Tools bolt to this hollow last shaft of a welding robot, and the torch cable runs through it, so it must leave a 50 mm passage and offer eight M4 threads and a 4 mm pin hole on a 57.5 mm circle. Going back from the tool face, a 65 mm lip seal runs on it at 10 to 16 mm, a crossed-roller bearing of 60 mm bore and 8 mm width sits at 40 to 48 mm, a bevel gear, whose teeth reach back to about 66 mm, drives it through a seat 6.3 mm wide at 53.7 to 60 mm, and a 55 mm lip seal runs near its rear end at 68 to 73 mm. It turns at up to 600°/s in oil, with 60 N m of peak drive torque and 90 N m of tilt.

Bearing, nut and gear go on from behind, so the outside steps up toward the front: 55 mm for the rear seal, 58 mm for the gear, 60 mm for the bearing and 65 mm for the front seal. The step to 65 mm is the bearing's shoulder.

An M60x0.75 thread behind the bearing takes a nut that clamps it. A groove between thread and seat lets the grinding wheel run out.

The gear is shrunk on, and two flats 55.4 mm apart carry the torque if the fit should slip. At the groove, 60 N m gives only about 3 MPa, so wear decides the material and not strength. I turn it from 42CrMo4, then harden and grind the seal tracks.

The tool circle lies in the middle of a 7.5 mm wall. Each M4 thread has 1.75 mm of metal on both sides, which is tight and rules out larger screws.

CAD program (CadQuery, mm):

```python
"""Flange. The tool face is at z = 100 and the rear end at z = 28, so a place x mm back from the tool face is at z = 100 - x."""

import cadquery as cq

FLANGE_X = 100
LEAD_IN = 0.5
PITCH = 0.7
HEAD_BACK = 28
J6_BEARING = (60, 76, 8)
J6_BEARING_X = 52
J6_SEAL = (65, 75, 6)
FLANGE_BORE = 50
J6_REAR_SEAL = (55, 63, 5)
TOOL_CIRCLE = 57.5
TOOL_SCREW = (4, 25)  # size, length
TOOL_SEAT = FLANGE_X + 18

C = LEAD_IN
FLANGE_SEAT = (58, 55.4)
FLANGE_SEAT_X = (40, 46.5)
THREAD_END, RUN_OUT_D, RUN_OUT_X = J6_BEARING_X - 0.6, 58.8, (J6_BEARING_X + 0.2, J6_BEARING_X + 1.5)  # the groove between thread and ground seat

BORE_R = FLANGE_BORE / 2
REAR_R = J6_REAR_SEAL[0] / 2
SEAT_R = FLANGE_SEAT[0] / 2
BEARING_R = J6_BEARING[0] / 2
SEAL_R = J6_SEAL[0] / 2
SHOULDER_X = J6_BEARING_X + J6_BEARING[2]

# half section (radius, level), with its chamfers cut
FLANGE = [
    (BORE_R, HEAD_BACK + 1),
    (BORE_R + 1, HEAD_BACK),
    (REAR_R - C, HEAD_BACK),
    (REAR_R, HEAD_BACK + C),
    (REAR_R, FLANGE_SEAT_X[0]),
    (SEAT_R - 0.3, FLANGE_SEAT_X[0]),
    (SEAT_R, FLANGE_SEAT_X[0] + 0.3),
    (SEAT_R, FLANGE_SEAT_X[1]),
    (BEARING_R - 0.4, FLANGE_SEAT_X[1]),
    (BEARING_R, FLANGE_SEAT_X[1] + 0.4),
    (BEARING_R, THREAD_END),
    (RUN_OUT_D / 2, RUN_OUT_X[0]),
    (RUN_OUT_D / 2, RUN_OUT_X[1]),
    (BEARING_R, RUN_OUT_X[1]),
    (BEARING_R, SHOULDER_X),
    (SEAL_R, SHOULDER_X),
    (SEAL_R, FLANGE_X - C),
    (SEAL_R - C, FLANGE_X),
    (BORE_R + C, FLANGE_X),
    (BORE_R, FLANGE_X - C),
]


def turned(points):
    """A half section (radius, level), revolved about Z."""
    return cq.Workplane("XZ").polyline(points).close().revolve(360, (0, 0), (0, 1))


def drilled(d, drill, thread, depth):
    """A hole from the tool face down, of diameter d for thread mm, then drilled to depth with a pointed end."""
    points = [(0, FLANGE_X), (d / 2, FLANGE_X), (d / 2, FLANGE_X - thread)]
    if drill < d:
        points += [(drill / 2, FLANGE_X - thread), (drill / 2, FLANGE_X - depth)]
    points.append((0, FLANGE_X - depth - 0.18 * drill))
    return turned(points)


flange = turned(FLANGE)

# tapped holes for the tool screws
size, length = TOOL_SCREW
thread = length - (TOOL_SEAT - FLANGE_X) + 2 * PITCH
tapped = drilled(size, 3.3, thread, thread + 2 * PITCH).translate((TOOL_CIRCLE / 2, 0, 0))
for k in range(8):
    flange = flange.cut(tapped.rotate((0, 0, 0), (0, 0, 1), 22.5 + 45 * k))

# reamed hole for the tool pin
pin = drilled(4, 4, 6, 6).translate((TOOL_CIRCLE / 2, 0, 0))
flange = flange.cut(pin.rotate((0, 0, 0), (0, 0, 1), 45))

# two flats on the rear seat
for way in (1, -1):
    flat = cq.Workplane("XY").box(10, 48, 24).translate(
        (way * (FLANGE_SEAT[1] / 2 + 5), 0, FLANGE_SEAT_X[1] - 12)
    )
    flange = flange.cut(flat)

result = flange
```
